A flat motor in an exoskeleton joint needs an end plate that carries the rotor's bearings and parts the motor from the greased gear. Forty a year.

Datum: rotor axis; z from gear to motor, motor housing's end face at z = 38.
- Housing: 68 mm bore, four M2.5 threads at radius 37. The plate's rim enters an 80 mm bore.
- Bearings: two, 10 × 19 × 5, starting at z = 41.5 and 48.5, with a wave spring between. They slide in from the gear side with the shaft. A spiral ring for a 20 × 1.1 groove keeps them.
- Shaft seal: 12 × 19 × 3, from z = 37.
- Rotor: a bell, open toward the plate, 35 mm inside, its floor at z = 55.5.
- Windings come down to z = 40.
- Gear side: screw heads up to z = 34.5, out to radius 33.75; a hub 20.9 mm across turns up to z = 36.2.

The rotor runs at 3,500 rpm.

Both bearings and the seal share a 19 mm outside, so one straight bore can hold all three, cut in one setting. That keeps the rotor true at 3,500 rpm. The plate is turned from 6061.

The bearings sit in a nose that stands up inside the rotor's bell. The nose is 25 mm across, with a 3 mm wall, and ends at z = 54.5, 1 mm below the bell's floor. A 1 mm lip there stops the outer bearing. The ring's groove is at z = 40.4 to 41.5, just under the inner bearing, with the seal below it.

The disc is 2.5 mm thick, from z = 35.5, so it clears the gear's screw heads by 1 mm. Its middle is opened to 23 mm up to z = 37, for the turning hub. A register 1 mm high centres the disc in the housing's 68 mm bore and stays 1 mm under the windings. Four 2.9 mm holes take the screws from the gear side. Their heads, 4.5 mm across, hang down to z = 33 and pass 1 mm outside the gear's. The register has 0.02 mm of play and seals nothing, so the disc's face gets liquid gasket, also round the screw holes, before it is screwed to the housing.

The model, in build123d:

```python
"""Motor plate."""

import math
from build123d import *

CLEAR = {2.5: 2.9, 3: 3.4, 4: 4.5, 5: 5.5, 6: 6.6, 8: 9}
LEAD = 0.5  # chamfer on the nose's tip
MOTOR_D = 80
PLATE_Z, PLATE_SCREWS, NOSE_D, NOSE_TOP = (35.5, 38), (37, 4, 0), 25, 54.5
ROTOR_BEARING = (10, 19, 5)
BEARING_Z = (41.5, 48.5)
SEAL_Z = 37
SNAP_Z = 40.4
STACK_D = 70
DOWN = (Align.CENTER, Align.CENTER, Align.MAX)


def polar(radius, angle):
    return radius * math.cos(math.radians(angle)), radius * math.sin(math.radians(angle))


def circle_of(pattern, z=0):
    radius, count, first = pattern
    return [(*polar(radius, first + 360 * k / count), z) for k in range(count)]


def bore(d, depth, lead=0):
    Cylinder(d / 2, depth, align=DOWN, mode=Mode.SUBTRACT)
    if lead:
        Cone(d / 2, d / 2 + lead, lead, align=DOWN, mode=Mode.SUBTRACT)


def corners(profile):
    """The points of a turned profile; a third number chamfers that corner."""
    points = []
    for k, (r, z, *size) in enumerate(profile):
        here = Vector(r, z)
        ends = [here + (Vector(*profile[j % len(profile)][:2]) - here).normalized() * size[0] for j in (k - 1, k + 1)] if size else [here]
        points += [(round(p.X, 4), round(p.Y, 4)) for p in ends]
    return points


def half_section(profile):
    with BuildSketch(Plane.XZ) as sketch:
        with BuildLine():
            Polyline(*corners(profile), close=True)
        make_face()
    return sketch.sketch


BEARING_TOP = BEARING_Z[1] + ROTOR_BEARING[2]
SEAT_R = ROTOR_BEARING[1] / 2
MOTOR_PLATE = [(11.5, PLATE_Z[0]), (MOTOR_D / 2 - 0.3, PLATE_Z[0], 0.3), (MOTOR_D / 2 - 0.3, PLATE_Z[1]), (STACK_D / 2 - 1.01, PLATE_Z[1]), (STACK_D / 2 - 1.01, PLATE_Z[1] + 1, 0.3), (NOSE_D / 2, PLATE_Z[1] + 1),
               (NOSE_D / 2, NOSE_TOP, LEAD), (SEAT_R - 1.2, NOSE_TOP), (SEAT_R - 1.2, BEARING_TOP), (SEAT_R, BEARING_TOP), (SEAT_R, SEAL_Z, 0.4), (11.5, SEAL_Z)]
SNAP_GROOVE = (20, 1.1)

with BuildPart() as plate:
    revolve(half_section(MOTOR_PLATE), Axis.Z)
    with Locations((0, 0, SNAP_Z + SNAP_GROOVE[1])):
        bore(*SNAP_GROOVE)
    with Locations(*circle_of(PLATE_SCREWS, PLATE_Z[1])):
        bore(CLEAR[2.5], PLATE_Z[1] - PLATE_Z[0])

result = plate.part
```
